Background: a ball screw lifts a carriage that runs on two rails. This piece joins the ball nut to the carriage plate.

Requirements, from the screw's axis and the upper face of the nut's flange (z = 0):
1. The nut has a 28 mm body that points up, and a 10 mm flange below with six M5 threads on a 38 mm circle, at 0, 45, 135, 180, 225 and 315 degrees.
2. The carriage plate's back is 20 mm in front of the axis. Its M5 screws come at x = ±23.5, z = 8 and 23, and reach in 9.5 mm.
3. Rails and screw are never perfectly parallel: the nut must find its own line within 0.4 mm each way, and be tightened from above afterwards.
4. It travels in a channel 62 mm wide, whose floor is 22.5 mm behind the axis.
5. Peak lifting force 1,080 N; 200 a year.

I make it a plain block of milled 6061, 58 by 41 by 30 mm. In the channel that leaves 2 mm at each side and 1.5 mm at the floor.

The bore is 28.8 mm and the six flange holes are 5.8 mm, so the nut can shift 0.4 mm in any direction. Long M5 screws from the top then draw its flange against the underside. Friction holds it, with no pilot to force it off the screw's line.

The front is flat and has four blind M5 threads. They stand outside the bore and clear of the flange holes. The peak of 1,080 N acts 20 mm from the plate, which is 21.6 N m. Taken by the lower pair alone, 22 mm below the upper edge, that is under 500 N a screw. The wall in front of the bore is 5.6 mm, and 1.7 mm remains between the bore and the flange holes.

The model, in OpenSCAD:

```openscad
// Nut bracket. The nut floats in its bore and finds the screw's line; its screws are tightened from above, once the carriage is on the rails

$fn = 96;
eps = 0.01;

RAIL_SEAT = -86;
BLOCK_H = 28;
PLATE_BACK = RAIL_SEAT + BLOCK_H;
SCREW_Y = -78;
NUT_Z = 157;
NUT_PCD = 38;
NUT_HOLES = [0, 45, 135, 180, 225, 315];
NUT_FLOAT = 0.4;
BRACKET_W = 58;
BRACKET_H = 30;
BRACKET_BORE = 28 + 2 * NUT_FLOAT;
BRACKET_SCREW_X = 23.5;
BRACKET_SCREW_Z = [165, 180];
THREAD_M5 = [0.8, 4.2]; // pitch, drill

front = PLATE_BACK - SCREW_Y;

function polar(r, angle) = [r * cos(angle), r * sin(angle)];

// A hole from z = 0 down.
module drilled(d, depth) {
    translate([0, 0, -depth])
        cylinder(d = d, h = depth + eps);
}

// Blind thread for a screw that reaches so far in.
module tapped(m, thread, reach) {
    pitch = thread[0];
    drill = thread[1];
    drilled(m, reach + 2 * pitch);
    drilled(drill, reach + 4 * pitch);
}

// A countersink of 90 degrees, d across at the face.
module cone(d) {
    translate([0, 0, 0.5 - d / 2])
        cylinder(r1 = 0.5, r2 = d / 2 + 0.3, h = d / 2 - 0.2);
}

module bracket() {
    difference() {
        linear_extrude(BRACKET_H)
            offset(r = 2) offset(delta = -2)
                translate([-BRACKET_W / 2, -front - 1])
                    square([BRACKET_W, 2 * front + 1]);

        rotate([180, 0, 0]) {
            drilled(BRACKET_BORE, BRACKET_H + eps);
            cone(BRACKET_BORE + 0.8);
        }

        for (a = NUT_HOLES)
            translate([each polar(NUT_PCD / 2, a), BRACKET_H])
                drilled(5 + 2 * NUT_FLOAT, BRACKET_H + eps);

        for (z = BRACKET_SCREW_Z, x = [-BRACKET_SCREW_X, BRACKET_SCREW_X])
            translate([x, front, z - NUT_Z])
                rotate([-90, 0, 0])
                    tapped(5, THREAD_M5, 9.5);
    }
}

bracket();
```
